The open end of a small air cylinder has to be closed, tight at 0.7 MPa. The housing gives an 18 mm bore there. A standard 18 x 1 retaining ring holds the closure from outside, and 3.65 mm further in, a shoulder narrows the bore to 16 mm. The ring must always snap into its groove, whatever the tolerances. From inside, a urethane washer on the piston strikes the middle with up to 121 N at the end of each opening stroke. For service the closure must come out without screws or a puller once the ring is off; compressed air is at hand.

A plain disc does this, turned from 6061-T6 and anodised. At 3.5 mm thick it leaves 0.15 mm before the shoulder, so the ring can always snap in. Air then holds the disc against the ring with 0.7 x 254 = 178 N. As a plate supported at its rim it sees 1.24 x 0.7 x 9² / 3.5², about 6 MPa.

The rim is 17.94 mm, a sliding fit, so that air pressure alone lifts the disc out. With the ring off, the full 0.7 MPa would shoot it out with the same 178 N. So the air stays off until the ring is out, and is then turned up slowly from zero, with the open end facing down into a cloth. A groove 2 mm wide, 15.6 mm at its floor, takes a 15 x 1.5 O-ring and squeezes it by about 18 %. The groove lies in the middle of the thickness, so the disc has no wrong way round. The edges are broken by 0.2 mm. Rim and groove come from one chucking; only the outer face needs a second.

CAD program (build123d, mm):

```python
"""End cap."""

from build123d import *

CAP_D, CAP_H, CAP_GROOVE, CAP_GROOVE_W = 17.94, 3.5, 15.6, 2  # squeezes an O-ring 15 x 1.5 by 18 %
EDGE = 0.2  # broken edge of the turned pieces
UP = (Align.CENTER, Align.CENTER, Align.MIN)
LOW = (Align.MIN, Align.MIN)

# Closes the cylinder's open end; with the ring off, gentle air pressure from inside lifts it out
with BuildPart() as cap:
    Cylinder(CAP_D / 2, CAP_H, align=UP)
    chamfer(cap.edges().filter_by(GeomType.CIRCLE), EDGE)
    with BuildSketch(Plane.XZ):
        with Locations((CAP_GROOVE / 2, (CAP_H - CAP_GROOVE_W) / 2)):
            Rectangle(CAP_GROOVE_W, CAP_GROOVE_W, align=LOW)
    revolve(axis=Axis.Z, mode=Mode.SUBTRACT)

result = cap.part
```
